Dirt enters a pool robot's filter through an upright duct and must not fall back when the pump stops. This part closes the duct's top. The opening is 219 mm wide and 15 mm from front to rear, with a flat rim 2.4 mm wide. Behind it, 12.2 mm from the opening's middle, are three collars, at the centre and 80 mm to either side, 4.4 mm in diameter and 0.8 mm high, for small screws with 7 mm washers. The filter's walls stand 20 mm behind that middle and 19 mm ahead of it. Flow is 15 m³/h upward, with leaves and sand, and should meet little resistance. It is used in chlorinated water, 20,000 a year.

The flow has to open this valve and hold it open. At 15 m³/h the water rises at 1.3 m/s, and its dynamic pressure of 0.8 kPa gives about 2.6 N on the opening. So the rubber must be thin: I take 1 mm sheet, which should swing up about 70° and fall back when the pump stops. How far it opens is to be tested.

EPDM resists chlorine and stays supple. The flap is a rectangle of 225 by 27.5 mm, die cut, and bends along its screwed rear edge, so it needs no hinge for sand to jam.

It covers the rim at the front and both ends, with about 0.5 mm over, and stays 3 mm clear of the wall behind.

Three 4.6 mm holes slip over the collars. As these are 0.8 mm high, the washers pinch the sheet by 0.2 mm and can't squeeze it out of shape.

The part in build123d (millimetres):

```python
"""Inlet flap. The middle of the duct's opening is at x = 0, y = -80; +y points to the rear, and the flap lies on the rim at z = 0."""

import math
from build123d import *

INLET_X, INLET_Y0, INLET_Y1 = 110, -88, -72
FLAP_SCREWS = [(x, INLET_Y1 + 4.2) for x in (-80, 0, 80)]
FLAP_T = 1
FLAP_HOLE = 4.6
CUT = Mode.SUBTRACT
UP = (0, 0, 1)


def rect(u0, u1, v0, v1, *radius):
    return [(u0, v0, *radius), (u1, v0, *radius), (u1, v1, *radius), (u0, v1, *radius)]


def outline(corners, grow=0):
    """A closed wire through corners (u, v) or (u, v, radius), moved outward by grow."""
    points = [Vector(*c[:2]) for c in corners]
    hand = math.copysign(1, sum(points[i - 1].cross(p).Z for i, p in enumerate(points)))
    bends = []
    for i, p in enumerate(points):
        a, b = (p - points[i - 1]).normalized(), (points[(i + 1) % len(points)] - p).normalized()
        turn = math.atan2(a.cross(b).Z, a.dot(b))
        p += Vector(a.Y + b.Y, -a.X - b.X) * (hand * grow / (1 + a.dot(b)))
        r = max(corners[i][2] + grow * math.copysign(1, turn * hand), 0.3) if len(corners[i]) > 2 else 0
        reach = r * math.tan(abs(turn) / 2)
        bends.append((p - a * reach, p + (b - a).normalized() * (r / math.cos(turn / 2) - r) if r else None, p + b * reach))
    edges = []
    for i, (start, middle, end) in enumerate(bends):
        edges.append(Edge.make_line(bends[i - 1][2], start))
        if middle is not None:
            edges.append(Edge.make_three_point_arc(start, middle, end))
    return Wire(edges)


INLET_FLAP = rect(-INLET_X - 2.5, INLET_X + 2.5, INLET_Y0 - 2.5, INLET_Y1 + 9, 3)
corners = INLET_FLAP
screws = FLAP_SCREWS
thickness = FLAP_T

with BuildPart() as rubber:
    with BuildSketch():
        make_face(outline(corners))
        with Locations(*screws):
            Circle(FLAP_HOLE / 2, mode=CUT)
    extrude(amount=thickness, dir=UP)

result = rubber.part
```
